The deck of a small uncrewed catamaran's hull comes in two lengths that butt together. This part joins them from below, on each side of the centreline.

- Datum: seam at x = 0, hull centreline at y = 0, underside of the deck at z = 0.
- Both decks are 3 mm ASA, flat underneath out to y = 122 mm.
- A metal block fills the middle out to y = 55 mm.
- Hatch openings begin 75 mm aft and 72 mm forward of the seam.
- A 6 mm bulkhead stands centred under the seam. It may be notched up to 6 mm deep.
- Capsized, the deck sees about 5 kPa of water pressure. Its two edges must stay level and tight.
- Salt water and sun-warmed air inside the hull.
- 48 a year.

The bulkhead alone gives each deck edge only 3 mm to land on, too little for a bond that must stay tight. A lap plate gives each edge 40 mm, so the strap is 80 mm long across the seam.

Sideways it has to fit between the metal block at 55 mm and the start of the gunwale's curve at 122 mm. A width of 62 mm, centred at 88 mm, leaves 2 to 3 mm at each side. Fore and aft it stays more than 30 mm clear of both hatches.

I make it of ASA, like the decks: it bonds with the same adhesive and moves with them as they warm. At 3 mm it matches their thickness, so the joint isn't weaker in section than the sheet beside it, and the bulkhead needs only a shallow notch. It is a flat piece routed from sheet, with 6 mm corner radii, which leave no sharp point where peeling could start. It must not be laser-cut: ASA melts at the edge and gives off hydrogen cyanide.

The model, in build123d:

```python
"""Deck strap, drawn about its own centre with its underside at z = 0.

In the hull its centre lies on the seam at y = 88 and y = -88, and its top is bonded to the underside of the decks.
"""

from functools import cache
from build123d import *

PITCH = {3: 0.5, 4: 0.7, 5: 0.8, 6: 1, 8: 1.25, 10: 1.5, 12: 1.75}
BASE = (Align.CENTER, Align.CENTER, Align.MIN)
DECK_STRAP = (80, 62, 3)


def drill(pattern):
    """Cuts a list of holes in the piece being built. Threads stand at their major diameter."""
    for h in pattern:
        with Locations(Plane(h.at, z_dir=h.along)):
            Cylinder(h.d / 2, h.depth, align=BASE, mode=Mode.SUBTRACT)
            if h.kind == "blind tap":
                Cylinder((h.d - PITCH[h.d]) / 2, h.depth + 2 * PITCH[h.d], align=BASE, mode=Mode.SUBTRACT)
            if h.kind == "blind ream":
                Cylinder(h.d / 2 - 0.1, h.depth + 1, align=BASE, mode=Mode.SUBTRACT)
            if h.kind == "sunk":
                Cone(h.d, h.d / 2, h.d / 2, align=BASE, mode=Mode.SUBTRACT)


def flat_plate(size, cut_outs=(), pattern=(), corner=6):
    """A plate with round corners; cut_outs are (x, y, d)."""
    with BuildPart() as plate:
        with BuildSketch():
            RectangleRounded(size[0], size[1], corner)
            for x, y, d in cut_outs:
                with Locations((x, y)):
                    Circle(d / 2, mode=Mode.SUBTRACT)
        extrude(amount=size[2])
        drill(pattern)
    return plate.part


@cache
def make_deck_strap():
    return flat_plate(DECK_STRAP)


result = make_deck_strap()
```
